At the end of each arm of our toy quadcopter, a motor and a rotor bearing tube stick up through the shell. Design the cap that covers both, keeps out hair and grass, and stops the motor creeping up out of its press seat.

Heights are from the three ribs on which the cap stands; their tips centre it at 8.35 mm radius from the rotor axis. The shell's underside is at 0.9 mm. Its opening is 18.7 mm across round the axis, joined by one of 14.2 mm round the motor, 12.15 mm inboard. Outboard, a screw boss hangs from the shell, 10.2 mm from the rotor axis at its nearest.

The motor is 8.5 mm across and ends at 9.2 mm; two 0.8 mm leads leave its top and turn down inboard. The bearing tube is under 6 mm across and ends, with its bush, at 14.9 mm. A spinning hub of 5.6 mm starts at 15.1 mm. In a fall the motor pulls with 5 N. Four per aircraft, 400,000 a year.

The cap needs no screw. A flange 0.9 mm thick and 20.2 mm across fills the space between ribs and shell, and is trapped when the shell goes on.

Above it a drum of 18.5 mm follows the opening and steps in toward the bearing tube. It ends at 16.6 mm, 1.5 mm above the underside of the hub, which turns in a 7 mm hole. Hair has to find its way down that ring before it reaches the shaft.

A lower hump covers the motor, with room over it for the leads to bend. Inside stand two ribs, one on each side of the motor, 0.2 mm from its flanks and reaching over its top with the same gap. They turn the cap to its right angle and hold the motor against the 5 N.

It is injection moulded in polypropylene with walls of about 0.75 mm, parted at the flange and gated on the flange's rim, a quarter turn from the shell's screw boss, which leaves the rim only 0.1 mm.

The model, in FreeCAD:

```python
"""Pod cap. The rotor's axis is at x = y = 0 and inboard is -x; the ribs on which the cap stands, the brief's zero, are at z = 74.9 (CAP_BASE)."""

import math
import FreeCAD as App
import Part
from FreeCAD import Vector

SKIN, WALL = 0.7, 0.9           # of the shell, and of the cap's ribs at their lower ends; of the flange
PLAY = 0.2                      # between the cap's ribs and the motor, at each flank and over its top
POD_TOP = 76.5
CAP_R, CAP_FLANGE_R, CAP_HOLE_R, HUMP_R = 9.25, 10.1, 3.5, 7
CAP_BASE = POD_TOP - SKIN - WALL
CAP_STEPS = [(9.05, 84), (8.3, 85.1), (7.3, 85.4), (7, 87.8), (6.3, 88.7), (5.3, 89), (4.7, 91.5)]
CAP_ROOM = [(8.3, 83.8), (7.85, 84.4), (6.6, 84.8), (6.25, 87.5), (5.85, 88), (4.65, 88.4), (4.05, 90.75)]
HUMP = [(6.8, 84.5), (5.9, 86.5), (4, 87.4)]
HUMP_ROOM = [(6.05, 84.35), (5.35, 85.95), (3.8, 86.65)]
CAP_WALL = 0.75
MODULE = 0.3
PINION_TEETH = 11
WHEEL_TEETH = 70
MOTOR_AT = -MODULE * (PINION_TEETH + WHEEL_TEETH) / 2
MOTOR_D = 8.5
MOTOR_L = 20
MOTOR_FACE = 64.1


def tan(degrees):
    return math.tan(math.radians(degrees))


def polygon(points):
    """A flat face from its corners in space."""
    return Part.Face(Part.makePolygon(points + points[:1]))


def turned(profile, at=(0, 0)):
    """A body of revolution about an upright axis, from (radius, height) corners."""
    face = polygon([Vector(r, 0, z) for r, z in profile])
    body = face.revolve(Vector(0, 0, 0), Vector(0, 0, 1), 360)
    return body.translated(Vector(at[0], at[1], 0))


def cap_room():
    room = turned([(0, CAP_BASE - 1), (CAP_R - CAP_WALL, CAP_BASE - 1), *CAP_ROOM, (0, CAP_ROOM[-1][1])])
    hump = turned([(0, CAP_BASE - 1), (HUMP_R - CAP_WALL, CAP_BASE - 1), *HUMP_ROOM, (0, HUMP_ROOM[-1][1])], (MOTOR_AT, 0))
    return room.fuse(hump).removeSplitter()


cap = turned([(0, CAP_BASE), (CAP_FLANGE_R, CAP_BASE), (CAP_FLANGE_R, CAP_BASE + WALL), (CAP_R, CAP_BASE + WALL), *CAP_STEPS, (0, CAP_STEPS[-1][1])])
cap = cap.fuse(turned([(0, CAP_BASE), (HUMP_R, CAP_BASE), *HUMP, (0, HUMP[-1][1])], (MOTOR_AT, 0))).removeSplitter()
cap = cap.cut(cap_room())

side, top = MOTOR_D / 2 + PLAY, MOTOR_FACE + MOTOR_L + PLAY
section = [(6.5, CAP_BASE + 0.5), (side + 0.7, CAP_BASE + 0.5), (side + 0.1, CAP_BASE + 2), (side, top), (2, top), (1.95, 87), (3.9, 87), (5.6, 86.2), (6.4, 84.4)]

# the ribs' drafted thickness, as a wedge across the whole hump
low, high = SKIN / 2, SKIN / 2 + 15 * tan(0.5)
wedge = polygon([
    Vector(MOTOR_AT - low, -10, CAP_BASE),
    Vector(MOTOR_AT + low, -10, CAP_BASE),
    Vector(MOTOR_AT + high, -10, CAP_BASE + 15),
    Vector(MOTOR_AT - high, -10, CAP_BASE + 15),
]).extrude(Vector(0, 20, 0))

for s in (1, -1):                                       # ribs that turn the cap to the motor, and keep that in its seat
    rib = polygon([Vector(MOTOR_AT - 1, s * y, z) for y, z in section]).extrude(Vector(2, 0, 0))
    cap = cap.fuse(rib.common(wedge)).removeSplitter()

cap = cap.cut(Part.makeCylinder(CAP_HOLE_R, 5, Vector(0, 0, 88))).removeSplitter()

result = cap
Part.show(result)
```
